This part closes the lower end of an electric cylinder and holds its screw's thrust bearings; 360 a year. Datum z 0 is the face on the motor plate, and z rises toward the barrel.
- Motor plate: 10 mm thick, with a 38 mm bore to centre on. Four M6 screws on a 38 mm square come up through it, pass this part and end in the barrel.
- Barrel: 50 mm square, corner radius 6, bore 40. Its joint is sealed by an O-ring 37.5 × 1.5.
- Bearings: two, 12 × 32 × 10, side by side, their upper face level with the barrel's end.
- A ring with an M34 × 1 thread, 7 mm high with a 2 mm plain nose, clamps their outer rings from above.
- The screw's locknut, 17 mm across flats, goes on from below.

Thrust is 4.05 kN either way, and up to 12 kN either way if the piston runs onto an end stop.

Bearing seat, thread and both centring spigots must share one axis, so this is a turned part from 50 mm square 6061-T6, with four 6.6 mm holes, anodised black.

The body is 18 mm thick, but the bearings need 20. Their seat therefore runs 2 mm down into the lower spigot, which is 37.95 mm across and 5 long. That leaves a 3 mm shoulder with a 27 mm bore, wide enough for the locknut. In shear it sees at most 12,000 / (π × 32 × 3) = 40 MPa.

The upper spigot is 39.9 mm across and 7 high, with the O-ring's groove outside and the M34 × 1 thread inside. A 2 mm relief below the thread takes the ring's nose. Under the groove the wall is 1.8 mm, and only 1.6 mm at the groove's lower edge, where the 34.4 mm wide relief ends: the weakest place. The 12 kN pull gives 12,000 / (π × 36 × 1.6) = 66 MPa, about a quarter of the alloy's yield.

A chamfer at the mouth of the bearing seat helps the bearings in.

CAD program (OpenSCAD, mm):

```openscad
// Rear cap.

$fn = 192;

SLIP = 0.05;     // clearance of a spigot
LEAD_IN = 0.5;   // chamfer of bores and shaft ends
BARREL = 50;
BARREL_R = 6;
BORE = 40;
TIE_PITCH = 38;
REAR_CAP_H = 18;
CAP_PILOT = 38;
CAP_PILOT_H = 5;
REAR_SPIGOT = 7;
RING_GROOVE = 37.6;  // O-ring groove
RING_W = 2;
RING_AT = 3;         // the groove's middle from the cap's shoulder
BEARING_D = 32;
BEARING_W = 10;
SHOULDER_BORE = 27;
BEARING_UP = REAR_CAP_H - 2 * BEARING_W;
GLAND_D = 34;
GLAND_NOSE_H = 2;
GLAND_RELIEF = 34.4;
CLEAR = 6.6;  // clearance holes, M6

top = REAR_CAP_H + REAR_SPIGOT;
seat_end = REAR_CAP_H;
eps = 0.01;

// A turned piece, from the [diameter, z] points of its half section.
module turned(points) {
    rotate_extrude()
        polygon([for (p = points) [p[0] / 2, p[1]]]);
}

module flange() {
    linear_extrude(REAR_CAP_H)
        difference() {
            offset(r = BARREL_R)
                square(BARREL - 2 * BARREL_R, center = true);
            for (x = [-1, 1], y = [-1, 1])
                translate([x * TIE_PITCH / 2, y * TIE_PITCH / 2])
                    circle(d = CLEAR);
        }
}

module pilot() {
    size = CAP_PILOT - SLIP;
    turned([
        [0, -CAP_PILOT_H],
        [size - 2 * LEAD_IN, -CAP_PILOT_H],
        [size, -CAP_PILOT_H + LEAD_IN],
        [size, eps],
        [0, eps]
    ]);
}

// A cap's spigot with its O-ring groove, standing on the shoulder at z = 0.
module spigot(length) {
    size = BORE - 2 * SLIP;
    near = RING_AT - RING_W / 2;
    far = RING_AT + RING_W / 2;
    turned([
        [0, -eps],
        [size, -eps],
        [size, near],
        [RING_GROOVE, near],
        [RING_GROOVE, far],
        [size, far],
        [size, length - LEAD_IN],
        [size - 2 * LEAD_IN, length],
        [0, length]
    ]);
}

// Shoulder bore, bearing seat and gland seat.
module bores() {
    turned([
        [0, -CAP_PILOT_H - eps],
        [SHOULDER_BORE, -CAP_PILOT_H - eps],
        [SHOULDER_BORE, BEARING_UP],
        [BEARING_D, BEARING_UP],
        [BEARING_D, seat_end - 0.4],
        [BEARING_D + 0.8, seat_end],
        [GLAND_RELIEF, seat_end],
        [GLAND_RELIEF, seat_end + GLAND_NOSE_H],
        [GLAND_D, seat_end + GLAND_NOSE_H],
        [GLAND_D, top + eps],
        [0, top + eps]
    ]);
}

difference() {
    union() {
        flange();
        pilot();
        translate([0, 0, REAR_CAP_H])
            spigot(REAR_SPIGOT);
    }
    bores();
}
```
